- Carries one front castor of a low cart below its welded tube frame.
- Datum: castor's swivel axis, z 0 on the castor plate's upper face; x across the cart, y forward.
- Castor plate: 100 mm in x by 85 mm in y, four M8 bolts on 80 x 60 mm, entered from below, with lock nuts on top.
- Frame: undersides at z 48. Two 30 mm cross tubes have their centre lines at y ±65; a rail 30 mm wide crosses their outer ends, centred 30 mm outboard.
- Load: 1,300 N upward at the wheel, 38 mm from the swivel axis in any direction, when the castor's spring is fully pressed.
- Indoors, painted with the frame; 600 a year.

The castor hangs 48 mm below two tubes that stand 130 mm apart. A channel bent from one plate bridges both distances: its floor takes the castor, and its legs reach up to the middle of each tube, where they are welded.

It is 6 mm S235, laser cut and bent twice at an inside radius of 8 mm. It measures 136 mm over the legs and 110 mm across, a little wider than the castor plate.

With the wheel trailing towards one leg, that leg takes 1,300 × 103 / 130 = 1,030 N. At the nearer bolts, 35 mm from the leg's middle, this makes 36 N m. Across the bolt holes the floor keeps 92 x 6 mm, so the stress is 36,050 / 552 = 65 N/mm². The 9 mm holes lie well inside the bends, so nuts and spanner sit on flat metal.

The part in build123d (millimetres):

```python
"""Castor pad."""

from build123d import *

RIGHT = (1, 0, 0)
SIDES = (-1, 1)  # left, right; the cart drives toward +y
CLEAR = {3: 3.4, 4: 4.5, 5: 5.5, 6: 6.6, 8: 9}
DECK = 240
SHELL_WALL = 4
PLATE_T = 3
TUBE = 30
FRAME_TOP = DECK - SHELL_WALL - PLATE_T
FRAME_UNDER = FRAME_TOP - TUBE
CASTOR_SPAN = 130
CASTOR_H = 155
CASTOR_HOLES = (80, 60)
CASTOR_PAD_W, CASTOR_PAD_T, CASTOR_PAD_BEND = 110, 6, 8


def grid(x, y):
    """The corners of a rectangle about the origin."""
    return [(i * x / 2, j * y / 2) for i in SIDES for j in SIDES]


def holes(places, d, depth):
    """Holes that go in against each place's z."""
    with Locations(*places):
        Cylinder(d / 2, depth, align=(Align.CENTER, Align.CENTER, Align.MAX), mode=Mode.SUBTRACT)


def outline(points, radii=()):
    """A polygon; radii belong to its corners in turn."""
    with BuildSketch() as sketch:
        with BuildLine():
            Polyline(*points, close=True)
        make_face()
        for point, radius in zip(points, radii):
            if radius:
                fillet(sketch.vertices().sort_by_distance(Vector(point))[0], radius)
    return sketch.sketch


def strip(path, t, radii):
    """The section of a bent sheet: the metal lies left of path, radii are the bends' inside ones."""
    points = [Vector(p) for p in path]
    ways = [(b - a).normalized() for a, b in zip(points, points[1:])]
    lefts = [Vector(-w.Y, w.X) for w in ways]
    far = [p + (a + b) * (t / (1 + a.dot(b))) for p, a, b in zip(points, lefts[:1] + lefts, lefts + lefts[-1:])]
    radii = radii if isinstance(radii, list) else [radii] * (len(path) - 2)
    outside = [a.cross(b).Z > 0 for a, b in zip(ways, ways[1:])]
    near_radii = [r + t * o for r, o in zip(radii, outside)]
    far_radii = [r + t * (not o) for r, o in zip(radii, outside)]
    return outline(points + far[::-1], [0, *near_radii, 0, 0, *far_radii[::-1], 0])


def across_x(sketch, xs):
    """Extrudes a (y, z) section from one x to another."""
    extrude(Plane.YZ.offset(xs[0]) * sketch, amount=xs[1] - xs[0], dir=RIGHT)


def about(size):
    return -size / 2, size / 2


half, high = (CASTOR_SPAN + CASTOR_PAD_T) / 2, FRAME_UNDER - CASTOR_H
with BuildPart() as pad:
    across_x(strip([(-half, high), (-half, 0), (half, 0), (half, high)], CASTOR_PAD_T, CASTOR_PAD_BEND), about(CASTOR_PAD_W))
    holes([(*p, CASTOR_PAD_T) for p in grid(*CASTOR_HOLES)], CLEAR[8], CASTOR_PAD_T)

result = pad.part
```
